This is the part of a window latch that reaches over the sill and pulls the sash shut. 60,000 a year. All positions are from the handle's pivot, with the latch closed.

It turns on the handle's spigot, 8 mm in diameter with two wings 4 mm wide and 11.8 mm across. Those are the sizes at the wings' tip, 2.7 mm below the bridge; from there the spigot and its wings flare by 1 degree a side toward the hub. It is clamped between a flat bridge on the handle's base, 19.6 mm wide, and the handle's hub, 18 mm wide and 8 mm above the bridge.

The sill's fin has its edge 16 mm below the pivot. When shut, the fin's face is level with the bridge. A step in the sill, 29.6 mm below the pivot, must not be touched. A quarter turn sweeps the part sideways onto the fin, and it has to draw the sash in by up to 2 mm against a seal. In a gale the fin pushes it toward the room with 260 N. It should run quietly on painted metal.

Sliding on paint under load calls for a plastic, and 260 N for a stiff one, so it is moulded in PA6 with 30 % glass.

The body is 21 mm square and 8 mm high, filling the space between bridge and hub. A nose reaches 25 mm from the pivot. It laps the fin by 9 mm, with 7.2 mm of that on the flat, and stays 4.6 mm clear of the sill's step.

Both flanks of the nose are ramped, 2.5 mm high, so the tongue climbs the fin and draws the sash the full 2 mm.

The nose is 4.5 mm thick. With the load about 9 mm from the body, the stress on the fin's side, where the ramps narrow the nose, is 260 x 9 / 53 = 44 MPa, well within the material.

The spigot's hole follows the wings and their flare with 0.1 mm of play. Pockets under the hub keep the walls even, and every face draws straight out of the mould. The mould parts at the ramps' top, 2.5 mm above the bridge, and the body narrows by 1 degree a side both up and down from there. If it narrowed only upward from the bridge, its front would lean the wrong way beneath the ramps and catch the mould by up to 0.04 mm.

The part in CadQuery (millimetres):

```python
"""Tongue."""

import cadquery as cq

DRAFT = 1
TONGUE_W, TONGUE_T, TONGUE_REACH, TONGUE_TIP, NOSE_T, RAMP = 21, 8, 25, 9.5, 4.5, 2.5
SPIGOT_D = 8
WING_R = 5.9
WING_W = 4
TONGUE_WALL = 2.7


def winged(play):
    """The spigot's shape as a drafted solid, larger by the play all round; its wings drive the tongue and stop in the base."""
    flanks = cq.Workplane("XY").rect(3 * WING_R, WING_W + 2 * play).extrude(TONGUE_T, taper=-DRAFT)
    wings = cq.Workplane("XY").circle(WING_R + play).extrude(TONGUE_T, taper=-DRAFT).intersect(flanks)
    spigot = cq.Workplane("XY").circle(SPIGOT_D / 2 + play).extrude(TONGUE_T, taper=-DRAFT)
    return wings.union(spigot)


side, tip = TONGUE_W / 2 - 0.3, TONGUE_TIP / 2
sections = []
for z, inset in ((0, 3.5), (RAMP, 0), (NOSE_T, 0.1)):  # the nose, with a ramp on each flank
    points = [
        cq.Vector(inset - side, 0.5 - side, z),
        cq.Vector(inset - tip, inset / 2 - TONGUE_REACH, z),
        cq.Vector(tip - inset, inset / 2 - TONGUE_REACH, z),
        cq.Vector(side - inset, 0.5 - side, z),
    ]
    sections.append(cq.Wire.makePolygon(points, close=True))
nose = cq.Workplane(obj=cq.Solid.makeLoft(sections, True))

outline = cq.Sketch().rect(TONGUE_W, TONGUE_W).vertices().fillet(0.6)
# The mould parts at the ramps' top; the body is drafted up and down from there
upper = cq.Workplane("XY", origin=(0, 0, RAMP)).placeSketch(outline).extrude(TONGUE_T - RAMP, taper=DRAFT)
lower = cq.Workplane("YX", origin=(0, 0, RAMP)).placeSketch(outline).extrude(RAMP, taper=DRAFT)  # YX faces down
tongue = upper.union(lower).union(nose)

pockets = (  # under the lever's hub
    cq.Sketch()
    .rect(TONGUE_W - 2 * TONGUE_WALL, TONGUE_W - 2 * TONGUE_WALL)
    .circle(SPIGOT_D / 2 + 2, mode="s")
    .rect(TONGUE_W, WING_W + 4, mode="s")
    .vertices()
    .fillet(0.8)
)
tongue = tongue.cut(
    cq.Workplane("XY", origin=(0, 0, TONGUE_WALL)).placeSketch(pockets).extrude(TONGUE_T, taper=-DRAFT)
)
tongue = tongue.edges(
    cq.selectors.BoxSelector(
        (-TONGUE_W, -TONGUE_W, TONGUE_WALL - 0.01), (TONGUE_W, TONGUE_W, TONGUE_WALL + 0.01)
    )
).fillet(0.6)
tongue = tongue.cut(winged(0.15))

result = tongue
```
